- Houses the last stretch of a gripper's cable, on the outside of a robot's wrist cheek.
- Datum: wrist axis and the cheek's outer face. The cheek is round there, radius 48, and tapers to 66 wide at x = 120.
- M4 threads in the cheek at (30, ±40) and (77, ±33.5), 9.5 deep.
- On the axis stands a flange 78 across, its screw heads 11 mm high. A 6 mm cable comes out of its middle, and needs one loose turn at a 19 mm bend radius.
- The tool plate's underside is at x = 120 and overhangs the cheek by 48 mm. A window in it, from 9 to 35 mm out from the cheek and 38 wide, takes the socket's thread and nut; a removable cover closes it 7 mm in from the underside.
- The cable ends in a panel socket, thread M16, 22 mm out from the cheek, facing the tool plate. No pull or twist may reach it.
- Foam gasket, 3 mm free, 2 mm squeezed.
- Dust, splashes and quick swings.
- Sixty a year, no mould.

A socket hole in the end and a cable grip inside would need a mould with slides. Printed in PA12 powder they cost nothing extra, and 60 a year never pays for a mould.

The shell has 3 mm walls, 2 mm round the screws' notches, and follows the cheek's outline. It is 48 mm high, flush with the tool plate's end, which leaves 45 mm inside for the cable's turn. It stops 0.5 mm short of the plate, so it can't hold the plate off its seat.

The screws sit on 6 mm feet at the bottom of notches open to the side; short M4 screws then do, and a key reaches them. The foot is recessed 2 mm for the gasket, so the pads at the screws set its squeeze.

At x = 84 a fork grips the cable: it snaps through a 4.5 mm slot into a 5.6 mm bore. Twist and pull end there, before the socket.

The model, in FreeCAD:

```python
"""Tool duct."""

import math
import FreeCAD as App
import Part
from FreeCAD import Vector

TOOL_L = 135
CLEAR = {4: 4.5, 5: 5.5, 6: 6.6, 8: 9, 10: 11, 12: 13.5, 16: 17.5}
GASKET_GAP = 2
SPACER = {4: 7, 5: 8}  # width of the pad at a screw, by the screw's size
SHELL_FOOT = 6
TOOL_R, TOOL_HALF, TOOL_PLATE_T, TOOL_END_R = 48, 33, 15, 9
TOOL_CHEEK_L = TOOL_L - TOOL_PLATE_T
TOOL_IDLE_Z = -98
TOOL_IDLE_T = 14
DUCT_H = 48
BLANK_Z = -134
DUCT_WALL, DUCT_GAP = 3, 0.5
DUCT_SCREW, DUCT_NOTCH = 4, 9
DUCT_GRIP_X, DUCT_GRIP_W, DUCT_GRIP_SLOT = 84, 6, 4.5
CABLE_LANES = {"elbow": (-15, 14), "wrist": (2, 11), "tool": (15, 6)}  # the second figure is the cable's diameter
CLAMP_SQUEEZE = 0.8
SIGNAL_SOCKET_THREAD = 16


def polar(r, angle, centre=(0, 0)):
    return centre[0] + r * math.cos(math.radians(angle)), centre[1] + r * math.sin(math.radians(angle))


def slab(outline, z0, z1):
    """An outline drawn out from z0 to z1."""
    return outline.translated(Vector(0, 0, z0)).extrude(Vector(0, 0, z1 - z0))


def tangent(a, b):
    """The direction in which the common tangent on the right of two circles (x, y, r) touches them."""
    dx, dy = b[0] - a[0], b[1] - a[1]
    return math.degrees(math.atan2(dy, dx) - math.acos((a[2] - b[2]) / math.hypot(dx, dy)))


def wraps(circles):
    """For circles in counterclockwise order: where a band round them all meets each, and how far it lies on it."""
    ways = [tangent(a, b) for a, b in zip(circles, circles[1:] + circles[:1])]
    return [(ways[k - 1], (ways[k] - ways[k - 1]) % 360) for k in range(len(circles))]


def hull(*circles):
    """The outline round circles (x, y, r) in counterclockwise order; r = 0 is a corner."""
    arcs = [[Vector(*polar(c[2], start + share * turn, c), 0) for share in (0, 0.5, 1)]
            for c, (start, turn) in zip(circles, wraps(circles))]
    edges = []
    for circle, arc, following in zip(circles, arcs, arcs[1:] + arcs[:1]):
        if circle[2]:
            edges.append(Part.Arc(*arc).toShape())
        edges.append(Part.LineSegment(arc[2], following[0]).toShape())
    return Part.Face(Part.Wire(edges))


def notch_outline(point, way, width):
    """Room for a screw's head and its key, open in one way."""
    return hull((*point, width / 2), (*polar(width, way, point), width / 2))


def notched_shell(outer, inner, points, ways, height, notch, screw, wall):
    """A cover whose screws sit on its foot, at the bottom of notches that open in the given ways."""
    room = inner
    for point, way in zip(points, ways):
        room = room.cut(slab(notch_outline(point, way, notch + 2 * (wall - 1)), -1, height))
    shell = outer.cut(room)
    for point, way in zip(points, ways):
        shell = shell.cut(slab(notch_outline(point, way, notch), SHELL_FOOT, height + 1))
    for x, y in points:
        shell = shell.cut(Part.makeCylinder(CLEAR[screw] / 2, 2 * SHELL_FOOT, Vector(x, y, -1)))
    return shell.removeSplitter()


DUCT_SCREWS = [(x, side * y) for x, y in ((30, 40), (77, 33.5)) for side in (-1, 1)]
DUCT_NOTCHES = (-90, 90, -90, 90)


def tool_outline(inset=0, past=0):
    return hull((0, 0, TOOL_R - inset), (TOOL_CHEEK_L + past, inset - TOOL_HALF, 0), (TOOL_CHEEK_L + past, TOOL_HALF - inset, 0))


DUCT_END, DUCT_SOCKET_Z = TOOL_CHEEK_L - DUCT_GAP, TOOL_IDLE_Z - TOOL_IDLE_T - BLANK_Z


def duct_outline(inset=0):
    return tool_outline(inset, past=-DUCT_GAP - inset)


def duct_body(inset):
    height = DUCT_H - inset
    body = slab(duct_outline(inset), 0, height)
    rim = [e for e in body.Edges
           if e.BoundBox.ZMin > height - 0.1 and e.CenterOfMass.x < DUCT_END - inset - 1]
    return body.makeFillet(TOOL_END_R - inset, rim)


def duct_gasket_outline():
    """It passes inside the pad that the duct stands on at each screw."""
    room = duct_outline(DUCT_WALL + 1)
    for x, y in DUCT_SCREWS:
        circle = Part.Circle(Vector(x, y, 0), Vector(0, 0, 1), DUCT_NOTCH / 2 + DUCT_WALL - DUCT_GAP)
        room = room.cut(Part.Face(Part.Wire(circle.toShape())))
    band = duct_outline().cut(room)
    for point, way in zip(DUCT_SCREWS, DUCT_NOTCHES):
        band = band.cut(notch_outline(point, way, SPACER[DUCT_SCREW]))
    return band


line = CABLE_LANES["tool"][1]
# a fork that pinches the tool line, so that no twist reaches its socket
grip_x0 = DUCT_GRIP_X - DUCT_GRIP_W / 2
grip_y = line + 2 * DUCT_WALL
grip = Part.makeBox(DUCT_GRIP_W, grip_y, DUCT_H - DUCT_WALL - DUCT_SOCKET_Z + line,
                    Vector(grip_x0, -grip_y / 2, DUCT_SOCKET_Z - line))
grip = grip.cut(Part.makeBox(DUCT_GRIP_W, DUCT_GRIP_SLOT, line,
                             Vector(grip_x0, -DUCT_GRIP_SLOT / 2, DUCT_SOCKET_Z - line)))
grip = grip.cut(Part.makeCylinder((line - CLAMP_SQUEEZE / 2) / 2, DUCT_GRIP_W,
                                  Vector(grip_x0, 0, DUCT_SOCKET_Z), Vector(1, 0, 0)))

duct = notched_shell(duct_body(0), duct_body(DUCT_WALL), DUCT_SCREWS, DUCT_NOTCHES, DUCT_H, DUCT_NOTCH, DUCT_SCREW, DUCT_WALL)
duct = duct.fuse(grip).removeSplitter()
# the socket stands in the end wall, under the tool plate's window
duct = duct.cut(Part.makeCylinder(SIGNAL_SOCKET_THREAD / 2 + 0.25, 4 * DUCT_WALL,
                                  Vector(DUCT_END - 2 * DUCT_WALL, 0, DUCT_SOCKET_Z), Vector(1, 0, 0)))
duct = duct.cut(slab(duct_gasket_outline(), 0, GASKET_GAP))

result = duct.removeSplitter()
Part.show(result)
```
